- What it does: closes the gap behind the brush roller of a vacuum head, so that air comes in from the front and dirt does not escape backward.
- Holder: a keyhole slot along an aluminium channel 380 mm long. The round part is 4.4 mm across, with its centre 8 mm above the channel's lower edge; the neck is 2.4 mm wide and open below.
- Datum: the channel's lower edge, at mid-length, 8 mm above the floor.
- End plates close the slot at 190 mm either side. Skids stand below the edge from 185 mm outward.
- The skids wear by up to 3.8 mm, which lowers everything by as much.
- It meets grit, hair, damp, sills up to 10 mm and at most 8 kPa of suction.
- It should be changed without tools once an end plate is off.
- 200 a year.

The lip has to bend over a sill and spring back, so it is rubber, and natural rubber stands up to the flexing and the grit. I compression-mould it in one piece with its bead; the tool is a simple two-part one.

A 4 mm bead in the 4.4 mm slot slides in from the end and cannot pull through the 2.4 mm neck. It is 379.2 mm long, so the end plates hold it with 0.4 mm of play at each end. The blade is 2 mm thick and only 368 mm long, to pass between the skids.

It hangs 7 mm below the channel and ends 1 mm above the floor. On new skids it does not drag; as they wear it touches and bends. At 8 kPa the free 7 mm bend with about 0.2 N mm per mm of length, 0.3 MPa in the rubber, so suction does not fold it.

The part in CadQuery (millimetres):

```python
"""Head lip. Seals the head behind the roller. It slides in by its bead, and the end plates keep it there.

z = 0 is the blade's free edge, 7 mm below the channel's lower edge; z points up and x runs along the channel from mid-length.
"""

import cadquery as cq

THIN = 2
HEAD_HALF = 190
LIP_H = 15
LIP_BEAD = 4
LIP_PLAY = 0.4
ROLLER_HALF = 184

half = HEAD_HALF - LIP_PLAY
blade = cq.Workplane("XY").box(2 * ROLLER_HALF, THIN, LIP_H, centered=(True, True, False))
bead = cq.Workplane("YZ", origin=(-half, 0, LIP_H)).circle(LIP_BEAD / 2).extrude(2 * half)
lip = blade.union(bead)

result = lip
```
